A contact spring at signal voltage must be carried inside a brass tube at guard voltage, with almost no leakage between them.

Measured from the tube's mouth and axis:
- Grooves in roof and floor, 0.33 mm wide and 4.2 mm apart at their bottoms, run along one side wall for the tube's whole length.
- The spring's leg, 2 mm wide, is soldered on the inner face and ends 12.5 mm from the mouth.
- The outer face is soldered to the wall near its rear end only, with a 0.05 mm gap.
- The tube's underside is cut off by a plane rising rearward at 21 degrees, from a point 10.1 mm back and 2.4 mm below the axis. Nothing may stick out of it.
- 10^13 ohm and 500 V at up to 230 °C; soldering at 310 °C.
- 1,000 pieces a year.

At 230 °C and 10^13 ohm most plastics are out, and the piece must also survive soldering. Alumina stands the heat; its 10^13 ohm at 230 °C is to be tested. A flat plate of one thickness can be tape-cast and fired, then metallised where it is soldered.

It is 0.25 mm thick, so with 0.05 mm of solder behind it there is still 0.03 mm free in the groove. At roughly 15 kV/mm that thickness stands over 3 kV. The height of 4.1 mm leaves 0.1 mm in the grooves, enough for brass and ceramic to grow differently.

The length of 13 mm carries the plate 0.5 mm past the spring's end, which lengthens the surface path round its rear edge to the wall. The lower rear corner is cut at the same 21 degrees as the tube, over the last 2 mm, so no brittle edge stands out.

The part in CadQuery (millimetres):

```python
"""Insulator. Its rear corner follows the slope of the tube (here the nose), so that no ceramic stands out.
The origin is at the tube's mouth and level with its axis, but on the plate's outer face; Y runs rearward, X towards the spring."""

from math import radians, tan
import cadquery as cq

BODY = 6.35
NOSE_H = 4.8
NOSE_L = 18.5
NOSE_Z = -4
SLOPE_ANGLE = 21  # the nose's rear underside
INSULATOR_T, INSULATOR_H, INSULATOR_L = 0.25, 4.1, 13
SLOT_DEPTH = BODY / 2 + NOSE_Z + NOSE_H / 2
SLOPE_L = (NOSE_H - SLOT_DEPTH) / tan(radians(SLOPE_ANGLE))

half, crop = INSULATOR_H / 2, INSULATOR_L - NOSE_L + SLOPE_L - (NOSE_H - INSULATOR_H) / 2 / tan(radians(SLOPE_ANGLE))
result = (
    cq.Workplane("YZ")
    .polyline([
        (0, half),
        (0, -half),
        (INSULATOR_L - crop, -half),
        (INSULATOR_L, crop * tan(radians(SLOPE_ANGLE)) - half),
        (INSULATOR_L, half),
    ])
    .close()
    .extrude(INSULATOR_T)
)
```
